An enclosure to keep the outlet tube of a spread pack near 5.5 °C in a 23 °C room; 300 a year. Origin: nozzle axis, at the underside of a cold aluminium link. Distances run forward and downward.

- Link: 20 mm wide, 70 mm long, centred 52.5 mm forward; M4 threads at 28.5 and 76.5 mm. All cold comes through it.
- Tube: 27 mm across. It comes down 162 mm forward, bends back on a 45 mm radius, then falls at 11° to a centreline depth of 42 mm over the nozzle.
- Nozzle: 17 mm across, points down. Its top flange lies at depth 66.
- Pack change: tube and nozzle slide in from the front in one piece.
- Probe: 3 mm across, enters from above, 5 mm behind the axis.
- Behind: a servo block, 24 mm from the axis.
- Condensation is normal; no food touches it.

The well must surround the tube, conduct well along its length and still open to the front. Rectangular aluminium tube, 34 x 60 mm with a 3 mm wall, does all three. It is sawn to length and needs only slots and holes milled. Inside it is 28 mm wide, so the walls stand 0.5 mm from the tube on either side.

Two slots let the pack slide in. The one in the roof is 28 mm wide and ends 124 mm forward of the nozzle, just behind the descending tube. The one in the floor is 18 mm wide and ends round the nozzle.

The front is cut at 25°. Its top reaches 177 mm forward, past the descending tube, and its bottom 149 mm, since the bend leaves that corner empty. The rear ends 15 mm behind the axis, clear of the servo block. The floor lies at depth 60, above the nozzle's flange. The roof bears flat on the link, with holes for its two screws and the probe.

Hand and tube meet the edges of the sawn front and the slots at every pack change. Left sharp, they would cut the one and scrape the other, so they are broken by 0.3 mm. On the underside of the roof, the break round the slot's end fades out toward the walls, where the tube stays clear.

CAD program (CadQuery, mm):

```python
"""Cold well. Its walls keep the pack's tube cold up to the nozzle, whose last 20 hold 3 ml. No food touches it.
The origin lies on the nozzle's axis, 260 below the link's underside; y points to the rear and z up."""

import math
import cadquery as cq

CLEAR = {3: 3.4, 4: 4.5, 5: 5.5, 6: 6.6}  # holes for screws
EDGE_BREAK = 0.3  # on cut edges that a hand meets
STROKE = 160
CAP_Y = -148
PLATE_Y = -138
PLATE_T = 10
PLATE_REAR = PLATE_Y + PLATE_T
END_GAP = 1
PISTON_T = 12
PUSHER_T = 12
WASHER_T = 3
PISTON_Y = CAP_Y + END_GAP + STROKE
PUSHER_Y = PISTON_Y + PISTON_T
SCREW_Y = PUSHER_Y + PUSHER_T
ROD_Y = SCREW_Y + WASHER_T
BULKHEAD_Y = ROD_Y + 1
REST_T = 18
TUBE_D = 27
NOZZLE_D = 17
FOAM_L = BULKHEAD_Y - REST_T - PLATE_REAR
MODULE_Y = PLATE_REAR + FOAM_L / 2
THERMISTOR_D = 3
LINK_SCREWS = (24, -24)
WELL_W, WELL_H, WELL_WALL, WELL_Z, WELL_YS, WELL_MITRE = 34, 60, 3, 200, (-163, 15), 25  # rectangular tube; its mitred front lies at WELL_YS[0] at half height
WELL_TOP, WELL_NOTCH_Y, WELL_SLOT, WELL_PROBE_Y = WELL_Z + WELL_H, -124, NOZZLE_D + 1, 5
RIGHT = (1, 0, 0)


def polar(r, angle):
    return r * math.cos(math.radians(angle)), r * math.sin(math.radians(angle))


def well_slot(z, width, end):
    """A slot that comes in from the well's front."""
    length = end - WELL_YS[0] + WELL_H
    return cq.Workplane("XY", origin=(0, end - length / 2, z)).slot2D(length, width, 90).extrude(WELL_WALL)


WELL_SLOTS = [(WELL_TOP - WELL_WALL, TUBE_D + 1, WELL_NOTCH_Y), (WELL_Z, WELL_SLOT, WELL_SLOT / 2)]  # the tube comes in through the roof, and the nozzle slides along the floor
SLOT_RIMS = [(WELL_TOP, TUBE_D + 1), (WELL_Z, WELL_SLOT), (WELL_Z + WELL_WALL, WELL_SLOT)]  # height and width
SAWN = cq.Plane(origin=(0, WELL_YS[0], WELL_Z + WELL_H / 2), xDir=RIGHT, normal=(0, *polar(1, WELL_MITRE)))  # the mitred front; its y points down
SLANT = 1 / math.cos(math.radians(WELL_MITRE))  # heights are so much longer on it
SILL = SLANT * (WELL_H / 2 - WELL_WALL) + EDGE_BREAK


def on_slot_rim(edge):
    c = edge.Center()
    return c.y < WELL_YS[1] - 1 and any(
        abs(c.z - z) < 0.01 and abs(c.x) < width / 2 + 0.1 for z, width in SLOT_RIMS
    )


well = (
    cq.Workplane("XZ", origin=(0, WELL_YS[1], WELL_Z + WELL_H / 2))
    .rect(WELL_W, WELL_H)
    .rect(WELL_W - 2 * WELL_WALL, WELL_H - 2 * WELL_WALL)
    .extrude(WELL_YS[1] - WELL_YS[0] + WELL_H / 2)
)
for z, width, end in WELL_SLOTS:
    well = well.cut(well_slot(z, width, end))
well = well.edges().filter(on_slot_rim).chamfer(EDGE_BREAK)

# the roof slot's lower rim: this break fades out toward the walls
well = well.cut(
    cq.Workplane(
        obj=cq.Solid.makeCone(
            TUBE_D / 2 + EDGE_BREAK,
            TUBE_D / 2 - EDGE_BREAK,
            2 * EDGE_BREAK,
            pnt=cq.Vector(0, WELL_NOTCH_Y - TUBE_D / 2, WELL_TOP - WELL_WALL),
        )
    )
)

# the saw cut, with its outer edges broken
saw_w, saw_h = WELL_W - 2 * EDGE_BREAK, SLANT * WELL_H - 2 * EDGE_BREAK
saw_l = WELL_YS[1] - WELL_YS[0] + WELL_H
well = well.intersect(
    cq.Workplane(SAWN)
    .rect(saw_w, saw_h)
    .workplane(offset=saw_l)
    .rect(saw_w + 2 * saw_l, saw_h + 2 * saw_l)
    .loft(ruled=True)
)

# the edges round its opening
for width, middle in ((WELL_W - 2 * WELL_WALL, SILL - WELL_H), (WELL_SLOT, WELL_H)):
    well = well.cut(
        cq.Workplane(SAWN)
        .center(0, middle)
        .rect(width + 2 * EDGE_BREAK, 2 * WELL_H)
        .extrude(2 * EDGE_BREAK, taper=45)
    )

for d, ys in ((CLEAR[4], [MODULE_Y + y for y in LINK_SCREWS]), (THERMISTOR_D + 0.1, [WELL_PROBE_Y])):
    well = well.cut(
        cq.Workplane("XY", origin=(0, 0, WELL_TOP))
        .pushPoints([(0, y) for y in ys])
        .circle(d / 2)
        .extrude(-WELL_WALL)
    )

result = well
```
